This block presses silicone tube onto a peristaltic rotor and lifts off to release it. Datum: rotor axis; head's rear face z = 0; y up.
- Three rollers, 120° apart, sweep 23.5 radius, centred at z = 25. Two tube walls, 3.2 together, need 0.8 of squeeze, with one roller always sealing.
- Tube up to 11.1 must bend away at 33 radius or more and leave centred at both sides.
- Slides 16 upwards on a plate: front face z = 10, edges 78.7 apart, 3 thick.
- A 9.96 camshaft passes through at y = 34. It pulls down at z = 4 while the tube pushes up with 175 N.
- A 6 mm lever on that shaft, at z = 33.5, swings 190° and must rest 5° below level on either side.
- Nothing may pass z = 40.
- Wiped with ethanol; 3,000 a year.

The bed's radius comes first: 23.5 + 3.2 − 0.8 = 25.9 mm. It spans 124°, just over the 120° roller pitch, so a roller always seals, yet the bed still lifts straight off. Beyond it the surface curves away to give the tube its 33 mm bend, and arches in the skirts centre it.

The tube pushes up 21 mm in front of the camshaft's pull, which tips the block's foot forwards. Hooks behind the plate's edges hold it, with roughly 175 × 21 / 60 = 61 N between them. Lands with 0.05 mm play a side guide it sideways, backed by a rib.

I mould it in glass-filled PPS for stiffness and solvent resistance. Cells from the rear leave 2.6 mm walls and 2 mm ribs. The lands are milled afterwards.

A slot from above lets the lever swing. Its floor forms a shoulder 36 mm out on each side, where the lever rests 5° below level. The front face ends at z = 39.4.

CAD program (build123d, mm):

```python
"""Pressure block."""

from math import cos, radians, tan
from build123d import *

HEAD_W = 84
HEAD_UP = 48
HEAD_TOP_R = 20
CREST = (66, 62)
BACK_Z, SPLIT_Z, FRONT_Z, HEAD_L = 10, 25, 40, 51
WALL, PLATE, RIB, DRAFT, PLAY = 2.6, 3, 2, 0.6, 0.2
LEG_Y, GRIP_Y, GRIP_H, PANE_Y, PANE_H, GRIP_Z = -6, (0, 6, 10), 3, 17.5, 9, 34  # on the block's sides; the sunk panes run out to its rear
CHEEK_DEEP, CHEEK_X, LAND_Y, RAIL_W, RAIL_PLAY, HOOK_X, HOOK_Y = 5.8, 39.9, (3, 12), 78.7, 0.05, 37.4, 0  # the block's guides
LAND_RIB_Y, CELL_R = 8, 1.2  # the rib that backs the block's lands
TUBE_OD = 11.1
WRAP = 62
TUBE_BEND = 33
TUBE_DIP = 6
ROLLER_D = 16
ROLLER_R = 15.5
GAP = 2.4
CAM_Y = 34
CAM_BORE = 10
CAM_D = 9.96
LEVER_D = 6
LEVER_Z = 33.5
OVER_CENTRE = 5
REST_X = 36
BED_R = ROLLER_R + ROLLER_D / 2 + GAP
TUBE_R = BED_R - TUBE_OD / 2
REST_Y = CAM_Y - REST_X * tan(radians(OVER_CENTRE)) - LEVER_D / 2 / cos(radians(OVER_CENTRE))
BLOCK_Z, HOOK_Z = (BACK_Z + PLAY / 2, FRONT_Z - 3 * PLAY), BACK_Z - PLATE - PLAY / 2
DOWN = (Align.CENTER, Align.CENTER, Align.MAX)
STANDING, HANGING = (Align.CENTER, Align.MIN), (Align.CENTER, Align.MAX)
CUT = Mode.SUBTRACT
SIDES = (-1, 1)


def head_top(width, bottom):
    with BuildSketch() as top:
        with Locations((0, bottom)):
            Rectangle(width, HEAD_UP - bottom, align=STANDING)
        fillet(top.vertices().group_by(Axis.Y)[-1], HEAD_TOP_R)
    return top.sketch


def head_crest():
    with BuildSketch() as crest:
        with Locations((0, CREST[1])):
            Trapezoid(CREST[0], 22, 60, align=HANGING)
        fillet(crest.vertices().group_by(Axis.Y)[-1], 14)
    return crest.sketch


def tube_way(r):
    """At r from the rotor's axis over the bed, then bent back and out of both sides."""
    with BuildLine() as way:
        bed = CenterArc((0, 0), r, 90, -WRAP)
        JernArc(bed @ 1, bed % 1, TUBE_BEND + TUBE_R - r, WRAP - TUBE_DIP)
        mirror(about=Plane.YZ)
    return Wire(way.edges())


def under_bed(r):
    way = tube_way(r)
    with BuildSketch() as room:
        with BuildLine():
            add(way)
            Polyline(way @ 0, ((way @ 0).X, -HEAD_W), ((way @ 1).X, -HEAD_W), way @ 1)
        make_face()
    return room.sketch


def bed_room():
    """Under the block's bed: between the skirts at its ends, and through their arches, which centre the tube."""
    with BuildPart() as room:
        with BuildSketch():
            with Locations((0, LEG_Y)):
                Trapezoid(2 * CHEEK_X + PLAY, HEAD_UP, 90 - DRAFT, align=STANDING)
                Rectangle(2 * HEAD_W, HEAD_W, align=HANGING)
        extrude(amount=HEAD_L)
        with BuildSketch(Plane.ZY):
            with Locations((SPLIT_Z, LEG_Y)):
                Trapezoid(16, 6, 45, align=STANDING)
        extrude(amount=HEAD_W, both=True)
        with BuildSketch(Plane.XY.offset(BLOCK_Z[0])):
            add(under_bed(BED_R))
        extrude(amount=BLOCK_Z[1] - BLOCK_Z[0], mode=Mode.INTERSECT)
    return room.part


def lever_slot():
    half, top = LEVER_D / 2 + PLAY, 2 * CREST[1]
    flare = (top - REST_Y) * tan(radians(DRAFT))
    with BuildPart() as slot:
        with BuildSketch(Plane.ZY):
            with Locations((LEVER_Z, 0)):
                Polygon((-half + 0.2, REST_Y - 20), (half - 0.2, REST_Y - 20), (half + flare, top), (-half - flare, top), align=None)
        extrude(amount=HEAD_W, both=True)
        with BuildSketch():
            Polygon((-REST_X - 14, 0), (REST_X + 14, 0), (REST_X + 14, REST_Y - 10), (REST_X, REST_Y), (-REST_X, REST_Y), (-REST_X - 14, REST_Y - 10), align=None)
        extrude(amount=HEAD_L, mode=CUT)
        Box(2 * REST_X + 28, 2 * top, 2 * HEAD_L, mode=Mode.INTERSECT)
    return slot.part


def hook_grooves():
    """Between the block's rear face and its hooks, where the rails of the head's back run."""
    with BuildPart() as grooves:
        with BuildSketch(Plane.XZ.offset(-HOOK_Y)):
            with Locations([(i * (HOOK_X + CHEEK_X) / 2, HOOK_Z) for i in SIDES]):
                Rectangle(CHEEK_X - HOOK_X + PLAY, PLATE + 1.5 * PLAY, align=STANDING)
        extrude(amount=HOOK_Y - LEG_Y + 2, taper=-DRAFT)
    return grooves.part


def side_panes():
    with BuildPart() as panes:
        with BuildSketch(Plane.XY.offset(GRIP_Z)):
            with Locations([(i * HEAD_W / 2, PANE_Y) for i in SIDES]):
                Rectangle(1.6, PANE_H)
        extrude(amount=BLOCK_Z[0] - GRIP_Z, taper=-DRAFT)
        fillet(panes.edges().filter_by(Axis.X).group_by(Axis.Z)[-1], 1.5)
    return panes.part


(rear, face), web = BLOCK_Z, LEVER_Z - LEVER_D / 2 - PLATE
inside, shelf = HEAD_W / 2 - WALL, REST_Y - 1.6
with BuildPart() as block:
    with BuildSketch(Plane.XY.offset(rear)):
        add(head_top(HEAD_W, LEG_Y - 2))
    extrude(amount=face - rear, taper=DRAFT)
    fillet(block.edges().group_by(Axis.Z)[-1], 1.5)
    with BuildSketch(Plane.XY.offset(rear)):
        add(head_crest())
    extrude(amount=LEVER_Z - rear, taper=DRAFT)
    with BuildSketch(Plane.XY.offset(rear)):
        Polygon((HEAD_W / 2 - 1, GRIP_Y[0]), (HEAD_W / 2 + GRIP_H, GRIP_Y[1]), (HEAD_W / 2 - 1, GRIP_Y[2]), align=None)
        mirror(about=Plane.YZ)
    extrude(amount=GRIP_Z - rear, taper=DRAFT)
    add([bed_room(), lever_slot(), side_panes()], mode=CUT)
    with BuildSketch(Plane.XY.offset(rear)):  # cells between the ribs
        add([head_top(HEAD_W, LEG_Y - 2), head_crest()])
        offset(amount=-WALL)
        add(under_bed(BED_R + WALL), mode=CUT)
        with Locations((0, CAM_Y)):
            Circle(CAM_D / 2 + WALL, mode=CUT)
            Rectangle(RIB, HEAD_W, mode=CUT)
            Rectangle(HEAD_W, RIB, mode=CUT)
        with Locations((0, LAND_RIB_Y)):
            Rectangle(HEAD_W, RIB, mode=CUT)
        fillet(vertices().filter_by_position(Axis.Y, LEG_Y, LAND_Y[1]), CELL_R)
    extrude(amount=web - rear, taper=DRAFT, mode=CUT)
    with BuildSketch(Plane.XY.offset(web)):  # and under the lever's rests
        Polygon((13.5, LEG_Y), (inside - 0.4, LEG_Y), (inside - 0.4, shelf - 3), (REST_X - 1, shelf), (13.5, shelf), align=None)
        add(under_bed(BED_R + WALL + 0.3), mode=CUT)
        with Locations((0, LAND_RIB_Y)):
            Rectangle(HEAD_W, RIB + 0.6, mode=CUT)
        fillet(vertices().filter_by_position(Axis.Y, LEG_Y, LAND_Y[1]), CELL_R)
        mirror(about=Plane.YZ)
    extrude(amount=face - PLATE - web, taper=DRAFT, mode=CUT)
    with BuildSketch(Plane.XY.offset(rear)):  # cheeks that straddle the head's back
        with Locations([(i * (HEAD_W / 2 + CHEEK_X) / 2, LEG_Y + 1) for i in SIDES]):
            Rectangle(HEAD_W / 2 - CHEEK_X, LAND_Y[1] - LEG_Y, align=STANDING)
    extrude(amount=-CHEEK_DEEP, taper=DRAFT)
    with Locations([(i * (RAIL_W / 2 + RAIL_PLAY + 0.5), sum(LAND_Y) / 2, rear) for i in SIDES]):  # their lands take the rollers' side thrust
        Box(1, LAND_Y[1] - LAND_Y[0], PLATE, align=DOWN)
    with BuildSketch(Plane.XY.offset(HOOK_Z)):  # hooks behind its rails keep the tube from tilting the block
        with Locations([(i * (HOOK_X + 2), HOOK_Y) for i in SIDES]):
            Rectangle(4, HOOK_Y - LEG_Y - 1 - PLAY, align=HANGING)
    extrude(amount=rear - CHEEK_DEEP - HOOK_Z, taper=DRAFT)
    add(hook_grooves(), mode=CUT)
    with Locations((0, CAM_Y)):
        Hole(CAM_BORE / 2)

result = block.part
```
